The domed cover of a crystal furnace ends in a neck. A removable chamber stands on it, and the crystal rises through it on a rope. Datum: the axis, z = 0 at the joint with the chamber.

- Chamber's flange: 278 outside, 170 throat, flat underside with a recess 190.6 across, 11.5 deep, its mouth chamfered 2 mm. It may come down 6 mm aside and must centre itself.
- Seal: O-ring 220 x 5, which must stay on the cover when the chamber lifts.
- Domes: 304L, both with a 230 mm hole. At the hole the outer one lies 57 to 61 mm below the joint, the inner one 77 to 83 mm. Water at 3 bar runs between them.
- Lifting lug: 30 mm wide, meets the neck 25 to 50 mm below the joint and carries the 80 kg cover.
- Crystal: 105 mm, may swing.
- Argon enters at 150 degrees, 12 mm below the joint, by a 10 mm stub.
- Load: 230 kg and 4 kN of vacuum force. Windows leave radius 150.
- 20 a year.

The neck is a seal face, a centring spigot and a weld ring on one axis, so it is turned from a forged 304L ring.

It reaches 88 mm below the joint, is 230 mm across under its flange, passes through both domes and ends 5 mm below the inner one, with room for both welds. The 22 mm flange matches the chamber's 278 mm.

The spigot is 190 mm across, with a 4 mm land that centres. Above it a 30 degree cone draws in 4 mm; with the recess's 2 mm chamfer it catches the 6 mm.

The O-ring lies in a dovetail groove. Its mouth is about 4.2 mm wide, less than the 5 mm cord, so the ring stays when the chamber lifts.

Low down the wall is 8 mm: 0.4 x 115 / 8 = 6 MPa under water and vacuum. From 45 mm below the joint the bore tapers from 214 to 170 mm. This thickens the wall behind the lug and leaves no ledge for a swinging crystal to catch.

A 5 mm argon passage runs below the groove.

CAD program (build123d, mm):

```python
"""Cover neck."""

from math import radians, tan
from build123d import *

FLANGE_T = 22
SPIGOT_H = 11
SPIGOT_LAND = 4
SPIGOT_LEAD = 4
NECK_D, NECK_FLANGE_D = 230, 278
THROAT = 170
NECK_SPIGOT = 190
NECK_H = 88
NECK_RING = (220, 5)
CUT = Mode.SUBTRACT
TOWARD = {"+Z": Rot(0, 0, 0), "-Z": Rot(180, 0, 0), "+X": Rot(0, 90, 0), "-X": Rot(0, -90, 0), "+Y": Rot(-90, 0, 0), "-Y": Rot(90, 0, 0)}


def outline(points):
    """A closed outline; a third number rounds that corner."""
    with BuildSketch(mode=Mode.PRIVATE) as s:
        with BuildLine():
            Polyline(*[p[:2] for p in points], close=True)
        make_face()
        for p in points:
            if len(p) > 2:
                fillet(s.vertices().sort_by_distance((p[0], p[1], 0))[0], p[2])
    return s.sketch


def drill_at(d, depth, places):
    """Holes along each place's own z, to that depth on both sides of it."""
    with Locations(*places):
        Cylinder(d / 2, 2 * depth, mode=CUT)


def turned(profile, at=Location(), mode=Mode.ADD, arc=360):
    """Revolves an outline of (r, z) about the place's z."""
    revolve(at * (Plane.XZ * outline(profile)), Axis.Z.located(at), arc, mode=mode)


def stepped(z, *steps, at=Location(), mode=Mode.ADD):
    """A stepped round from z; each step is (diameter, the z where it ends)."""
    profile = [(0, z)]
    for d, end in steps:
        profile += [(d / 2, z), (d / 2, end)]
        z = end
    turned(profile + [(0, z)], at, mode)


def dovetail(cord):
    """The section (across, up) of a groove with 60 degree flanks, which keeps its O-ring when the joint is opened."""
    deep, floor = 0.75 * cord, 0.85 * cord
    mouth = floor - deep / tan(radians(60))
    return [(mouth, 0), (-mouth, 0), (-floor, -deep), (floor, -deep)]


def dovetail_groove(bore, cord, face):
    r = (bore + cord) / 2
    turned([(r + u, face + v) for u, v in dovetail(cord)], mode=CUT)


def radial(r, angle, z):
    """A place on a round wall, its z pointing outward."""
    return Rot(0, 0, angle) * Pos(r, 0, z) * TOWARD["+X"]


NECK_INLET = radial(NECK_FLANGE_D / 2, 150, -12)


def spigot(d, face):
    """Its 30 degree cone catches a flange that comes down as much as 6 aside, and its land centres it."""
    turned([(0, face), (d / 2, face), (d / 2, face + SPIGOT_LAND), (d / 2 - SPIGOT_LEAD, face + SPIGOT_H), (0, face + SPIGOT_H)])


with BuildPart() as p:
    stepped(-NECK_H, (NECK_D, -FLANGE_T), (NECK_FLANGE_D, 0))
    spigot(NECK_SPIGOT, 0)
    turned([(0, -NECK_H), (NECK_D / 2 - 8, -NECK_H), (NECK_D / 2 - 8, -45), (THROAT / 2, -FLANGE_T), (THROAT / 2, SPIGOT_H), (0, SPIGOT_H)], mode=CUT)
    dovetail_groove(*NECK_RING, 0)
    drill_at(10, 6, [NECK_INLET])
    drill_at(5, 60, [NECK_INLET])

result = p.part
```
